Daily, a cleaner opens the two water tanks of a scrubbing robot, rinses them and closes them again. One cover should close both.

Datum: the tanks' roof, the machine's centre line, and the middle between front and back of the cover.
- Mouths: 116 × 250 centred 95 behind, and 112 × 250 centred 97 ahead; corners of 40, roof 6 thick.
- A foam gasket, 6 thick, lies round both mouths on a tray whose floor is 6.2 above the roof. The tray's openings have the size and place of the mouths.
- Collars on the tray begin 162 from the centre line; stay clear of them.
- The rear tank is under suction, up to 13 kPa, which pulls the cover down. Nothing else needs to hold it.
- It must find its place without care, and come off with wet fingers.
- Water, detergent, 5 to 40 °C. 2,000 a year.

Suction holds the cover, so it needs no latch, only a flat seat and something that centres it. I mould it in ABS, 3 mm thick, as a shallow dish of 332 × 276 with a rim 8 high. That overlaps the mouths by about 13 all round for the gasket, and stays 23 clear of the collars.

Two wells hang from it into the mouths and centre it. They taper, from about 1 mm of clearance at the top to 2.5 at the bottom, so they drop in easily and leave the mould. They end level with the underside of the tank roof.

The cover fits either way round, so nobody has to look which way it goes. For that, the rear well mirrors the front one and doesn't fill its own mouth, which is 4 longer. A well that filled it would, turned about, be 112.9 long where the tray's front opening has 112; it would jam with the cover about 6 too high, and the rear tank would get no suction. The rear mouth therefore has 4 more clearance at its front end, and the front mouth still centres the cover.

At 13 kPa the rear mouth pulls with about 360 N. The well's floor, 101 wide, sees 0.013 × 101² / (2 × 3²) = 7.4 MPa, which ABS bears. Along the middle of each floor stands a rib about 110 long and 17 high, which gives wet fingers a hold.

CAD program (FreeCAD, mm):

```python
"""Tank cover, drawn in its place in the machine: x points ahead, the tanks' roof is at z = 862 and the middle of the cover at x = -15."""

import FreeCAD as App
import Part
from FreeCAD import Vector

WALL = 3
TANK_TOP = 862
MOUTH_R = 40
GASKET_T = 6
CLEAN_MOUTH = (82, 112, 250)  # centre, length, width
INSERT_FLANGE = (24, 3.7)
TRAY_Z = TANK_TOP + INSERT_FLANGE[1]
TRAY_T = 2.5
TANKS_MIDDLE = -15
TURNED_MOUTH = (2 * TANKS_MIDDLE - CLEAN_MOUTH[0], *CLEAN_MOUTH[1:])  # the rear well is drawn to this, so that the cover fits either way round


def oblong(width, height, radius, x, z):
    """A level rectangle with round corners, its middle at (x, 0, z)."""
    a, b = width / 2, height / 2
    c, d = a - radius, b - radius
    up = Vector(0, 0, 1)
    return Part.Wire([
        Part.makeLine(Vector(x - c, -b, z), Vector(x + c, -b, z)),
        Part.makeCircle(radius, Vector(x + c, -d, z), up, 270, 360),
        Part.makeLine(Vector(x + a, -d, z), Vector(x + a, d, z)),
        Part.makeCircle(radius, Vector(x + c, d, z), up, 0, 90),
        Part.makeLine(Vector(x + c, b, z), Vector(x - c, b, z)),
        Part.makeCircle(radius, Vector(x - c, d, z), up, 90, 180),
        Part.makeLine(Vector(x - a, d, z), Vector(x - a, -d, z)),
        Part.makeCircle(radius, Vector(x - c, -d, z), up, 180, 270),
    ])


def ruled(*wires):
    return Part.makeLoft(list(wires), True, True)


def mouth_outline(mouth, grow, z):
    return oblong(mouth[1] + 2 * grow, mouth[2] + 2 * grow, MOUTH_R + grow, mouth[0], z)


def cover_outline(grow, z):
    return oblong(332 + 2 * grow, 276 + 2 * grow, 54 + grow, TANKS_MIDDLE, z)


seat, floor = TRAY_Z + TRAY_T + GASKET_T, TANK_TOP - 6
cover = ruled(cover_outline(0, seat), cover_outline(0.4, seat + 8))
cover = cover.cut(ruled(cover_outline(-3, seat + WALL), cover_outline(-2.7, seat + 9)))
for mouth in (TURNED_MOUTH, CLEAN_MOUTH):
    cover = cover.fuse(ruled(mouth_outline(mouth, -2.5, floor), mouth_outline(mouth, -1, seat + 1)))
    cover = cover.cut(ruled(mouth_outline(mouth, -5.5, floor + WALL), mouth_outline(mouth, -3.8, seat + WALL + 1)))
    cover = cover.fuse(ruled(oblong(3.6, 110, 1, mouth[0], floor + 1), oblong(2.6, 100, 1, mouth[0], seat + 2)))

result = cover
Part.show(result)
```
